- Joins the ankle hinge, a heel lever and a plastic foot shell on the left of a walking aid's foot.
- Datum: ankle axis at the foot's middle; x toward the heel, z up, mm.
- Hinge: an M5 bolt at (0, 0) clamps a sleeve to the outer face, which is upright and 59.5 from the middle.
- Lever arm, 22 high, on the inner face from z -7 to 15: M3 screws at x 22, 29.5 and 37, z 7.
- Shell's upper wing, on the inner face: M3 at x 0, z -15 and -23.
- Shell's lower wall: its outside is 35 from the middle at x 30, z -70, widening 7 degrees toward the toes and 5 degrees upward. M3 at (19, -57) and (33, -82).
- The lever pulls up with 175 N at x 100.
- The lower end is inside a shoe, with sweat and no room for a nut.
- Four a year.

The plate has to come from 59.5 mm out at the ankle to about 35 mm beside the heel, and carry a turning load on the way. I cut it by laser from 2.66 mm 304 stainless, which stands sweat, and bend it twice. It stays upright down to z -30, slopes inward to z -45 in front and -52 behind, and then follows the shell's splayed and leaning wall. Both bends have 4.5 mm inside radius.

A tab to the rear carries the lever's three screws. Below the ankle the plate is about 45 mm wide, so that it covers the wing's two screws, and it narrows to a tail beside the heel.

The lever's moment is 175 N × 100 mm = 17.5 N m. Even if the 18 mm wide tail took all of it, the stress would be 17,500 / (2.66 × 18² / 6) = 122 MPa, against a yield of about 210. The lowest hole is tapped M3 in the sheet, since a nut would press into the shoe.

CAD program (build123d, mm):

```python
"""Left foot frame."""

from math import radians, sin, tan
from build123d import *

FRAME_T = 2.66
BEND_R = 4.5
M3_HOLE = 3.4
M5_HOLE = 5.3
CUFF_HALF = 62
BUSH_FLANGE = 2.4
END_PLAY = 0.1
FRAME_FACE = CUFF_HALF - BUSH_FLANGE - END_PLAY
FLARE_TOP, FLARE_END, FLARE_HALF, FRAME_END = -30, -52, 37, -90
SHELL_BOTTOM = -97
WALL_X, WALL_Z, WALL_HALF, WALL_SPLAY, WALL_LEAN = 30, -70, 35, 7, 5
FRAME_BACK = FRAME_FACE - FRAME_T
FLARE = [(FRAME_BACK, 20), (FRAME_BACK, FLARE_TOP), (FLARE_HALF, FLARE_END)]  # the face between frame and shell
TAIL_EDGE = [(45, FRAME_END), (32, -63)]  # the frame's rear edge beside the heel
FRAME_OUTLINE = [(-14, 13, 11), (-18, -27), (-19, -50, 2), (12, -65, 20), (26, FRAME_END, 3), (*TAIL_EDGE[0], 3),
                 (*TAIL_EDGE[1], 30), (29, -56), (27, -27), (28, -15, 10), (42, -7, 3), (42, 15, 2)]
SHELL_HEEL = 55
SHELL_TOE = -106
BRACKET_SCREWS = [-15, -23]
WALL_SCREW = (19, -57)
HEEL_SCREW = (33, -82)
LEVER_LIFT = 4
ROOT_SCREWS = [(u, 3) for u in (22, 29.5, 37)]


def chained(stations, closed=True):
    """A wire through stations: single points or three-point arcs, joined by straights."""
    edges = []
    for here, there in zip(stations, stations[1:] + [stations[0] if closed else None]):
        if len(here) == 3:
            edges.append(Edge.make_three_point_arc(*here))
        if there and (there[0] - here[-1]).length > 1e-5:
            edges.append(Edge.make_line(here[-1], there[0]))
    return Wire(edges)


def rounded(corners, closed=True):
    """A wire through corners (x, y) or (x, y, radius)."""
    points, stations = [Vector(*c[:2]) for c in corners], []
    for k, (p, corner) in enumerate(zip(points, corners)):
        if len(corner) == 2:
            stations.append([p])
            continue
        u, v, r = (points[k - 1] - p).normalized(), (points[(k + 1) % len(points)] - p).normalized(), corner[2]
        half = radians(u.get_angle(v)) / 2
        stations.append([p + u * r / tan(half), p + (u + v).normalized() * (r / sin(half) - r), p + v * r / tan(half)])
    return chained(stations, closed)


def outline(corners):
    return Face(rounded(corners))


def beside(path, gap):
    """The open path that runs at a gap to the left of another."""
    ways = [(Vector(*b[:2]) - Vector(*a[:2])).normalized() for a, b in zip(path, path[1:])]
    out = []
    for corner, u, v in zip(path, ways[:1] + ways, ways + ways[-1:]):
        p = Vector(*corner[:2]) + Vector(-(u + v).Y, (u + v).X) * gap / (1 + u.dot(v))
        out.append((p.X, p.Y, *[r - (gap if u.cross(v).Z > 0 else -gap) for r in corner[2:]]))
    return out


WING_HOLES = [(0, z, M3_HOLE) for z in BRACKET_SCREWS]
FRAME_HOLES = [(0, 0, M5_HOLE), *WING_HOLES, *[(u, w + LEVER_LIFT, M3_HOLE) for u, w in ROOT_SCREWS]]
WALL_HOLES = [(*WALL_SCREW, M3_HOLE), (*HEEL_SCREW, 3)]  # the heel screw's is tapped M3


def on_wall(side, x, z, out=0):
    """A place on the splayed and leaning face between shell and frame, with its Z outward."""
    splay, lean = tan(radians(WALL_SPLAY)), tan(radians(WALL_LEAN))
    normal = Vector(splay, side, -lean).normalized()
    return Plane(Vector(x, side * (WALL_HALF + (WALL_X - x) * splay + (z - WALL_Z) * lean), z) + normal * out, x_dir=(normal.Y, -normal.X), z_dir=normal).location


def foot_form(out, knee, hollow, sole=0):
    """The right half of the room inside a face that lies so far outside the one between shell and frame. knee, hollow, sole: its radii, from above."""
    top, bend, low = (Vector(*p) for p in beside(FLARE, out))
    low += (low - bend) / 2
    front, length = SHELL_TOE - 2, SHELL_HEEL - SHELL_TOE + 4
    with BuildPart() as form:
        with Locations((front, 0, SHELL_BOTTOM - out)):
            Box(length, CUFF_HALF, FLARE_TOP - SHELL_BOTTOM + out, align=Align.MIN)
        split(bisect_by=Plane(on_wall(1, WALL_X, WALL_Z, out)), keep=Keep.BOTTOM)
        with BuildSketch(Plane.YZ.offset(front)):
            add(outline([(0, top.Y), (top.X, top.Y), (bend.X, bend.Y, knee), (low.X, low.Y), (0, low.Y)]))
        extrude(amount=length)
        splayed = lambda: form.edges().filter_by(lambda edge: 0.9 < abs((edge % 0.5).X) < 0.999).sort_by(Axis.Z)
        fillet(splayed()[-1], hollow)
        if sole:
            fillet(splayed()[0], sole)
    return form.part


side = -1

with BuildPart() as frame:
    add(foot_form(FRAME_T, BEND_R + FRAME_T, BEND_R))
    add(foot_form(0, BEND_R, BEND_R + FRAME_T), mode=Mode.SUBTRACT)
    with BuildSketch(Plane.XZ):
        add(outline(FRAME_OUTLINE))
        for x, z, d in FRAME_HOLES:
            with Locations((x, z)):
                Circle(d / 2, mode=Mode.SUBTRACT)
    extrude(amount=-CUFF_HALF, mode=Mode.INTERSECT)
    for x, z, d in WALL_HOLES:
        with Locations(on_wall(1, x, z, FRAME_T)):
            Hole(d / 2)
    if side < 0:
        mirror(about=Plane.XZ, mode=Mode.REPLACE)

result = frame.part
```
